The rear of a robot's hollow base column needs a removable closure that also carries the electrical and air connections.

Heights count from the table, widths from the column's centre line.
- The column is 102 mm wide at height 10 and narrows by 1° on each side. Its side walls are 12 mm thick and can take threads. The hollow between them runs from 12 to 144 mm high.
- The closure fits between the foot's top at 10 mm and a cover plate at 158 mm, which overhangs the column by 2 mm.
- Outside: two M20 connectors with flats 18.6 mm apart and 24 mm nuts; two M12 air unions.
- Inside: a circuit board of 66 × 44 mm, fixed on 58 × 36 mm; a cell holder of 19 × 68 mm, its two screws 12 mm apart across and 33 mm along; an earth bar of 6.5 × 66 mm with M4 fixings 57 mm apart.
- The panel must be earthed.
- Volume: 300 a year.

A flat sheet does everything here, so the panel is laser-cut from 2 mm DC01. That thickness ends flush with the overhanging cover plate. The outline runs from 11 to 157.5 mm high and tapers with the column, about 0.9 mm inside its edges. Four 4.5 mm holes lie over the side walls, at ±43.5 mm.

The connectors stand on the centre line at 34 and 63 mm. Their holes are 20.3 mm with flats 18.9 mm apart, so a connector cannot turn while its nut is tightened. The cell holder fits on one side of them and the earth bar on the other. The air unions sit above at 90.5 mm, and the board is centred at 120 mm.

Steel lets standoffs and earth studs be pressed in, so the board and the earth bar need no screws from outside. Their 4.2 and 4 mm holes are reamed. The panel is powder coated, with the earth bar's seats masked to keep bare contact.

CAD program (CadQuery, mm):

```python
"""Rear panel, lying flat with its outer face up: x counts from the column's centre line, y is the height from the table.

CRADLE_AT (the cell holder) and EARTH_BAR_AT are as seen from inside, so their x changes sign in the hole lists.
"""

import math
import cadquery as cq


def tan(angle):
    return math.tan(math.radians(angle))


def grid(xs, ys):
    return [(x, y) for x in xs for y in ys]


DRAFT = 1
CLEARANCE = {3: 3.4, 4: 4.5, 5: 5.5, 8: 9}
PANEL_T, PANEL_LOW, PANEL_HIGH, PANEL_W = 2, 11, 157.5, 95
PANEL_SCREWS = grid((-43.5, 43.5), (17, 152))
EARTH_BAR_AT = (-27, 47)
EARTH_BAR_HOLES = [(0, -28.5), (0, 28.5)]
STUD_D = 4
CONNECTORS = [(0, 63), (0, 34)]  # power, signals
AIR_INLETS = [(27, 90.5), (-27, 90.5)]
BATTERY_BOARD_AT = 120
BATTERY_BOARD_HOLES = grid((-29, 29), (-18, 18))
STANDOFF_D = 4.2
CELL_PITCH = 16.5
CRADLE_AT = (24, 47.5)
CRADLE_SCREWS = [(-6, -CELL_PITCH), (6, CELL_PITCH)]
CONNECTOR_THREAD, FITTING_THREAD, PANEL_PLAY = 20, 12, 0.3
CONNECTOR_FLATS = 18.6  # they keep a connector from turning in the panel


def base_panel(thickness):
    lean = (PANEL_HIGH - PANEL_LOW) * tan(DRAFT)
    return (
        cq.Workplane("XY")
        .polyline([
            (-PANEL_W / 2 - lean, PANEL_LOW),
            (PANEL_W / 2 + lean, PANEL_LOW),
            (PANEL_W / 2, PANEL_HIGH),
            (-PANEL_W / 2, PANEL_HIGH),
        ])
        .close()
        .extrude(thickness)
        .edges("|Z")
        .fillet(1)
    )


REAR_STANDOFFS = [(x, BATTERY_BOARD_AT + y) for x, y in BATTERY_BOARD_HOLES]
REAR_STUDS = [(-EARTH_BAR_AT[0] - x, EARTH_BAR_AT[1] + y) for x, y in EARTH_BAR_HOLES]
REAR_PANEL_HOLES = [
    (PANEL_SCREWS, CLEARANCE[4]),
    (AIR_INLETS, FITTING_THREAD + PANEL_PLAY),
    ([(-CRADLE_AT[0] - x, CRADLE_AT[1] + y) for x, y in CRADLE_SCREWS], CLEARANCE[3]),
]


def connector_barrel(length, play=0):
    flats = cq.Workplane("XY").rect(CONNECTOR_FLATS + play, 2 * CONNECTOR_THREAD).extrude(length)
    return cq.Workplane("XY").circle((CONNECTOR_THREAD + play) / 2).extrude(length).intersect(flats)


thickness = PANEL_T
cut_outs = [*REAR_PANEL_HOLES, (REAR_STANDOFFS, STANDOFF_D), (REAR_STUDS, STUD_D)]

panel = base_panel(thickness)
barrel = connector_barrel(thickness, PANEL_PLAY)
for x, y in CONNECTORS:
    panel = panel.cut(barrel.translate((x, y, 0)))
for points, diameter in cut_outs:
    panel = panel.faces(">Z").workplane(origin=(0, 0, thickness)).pushPoints(points).hole(diameter)

result = panel
```
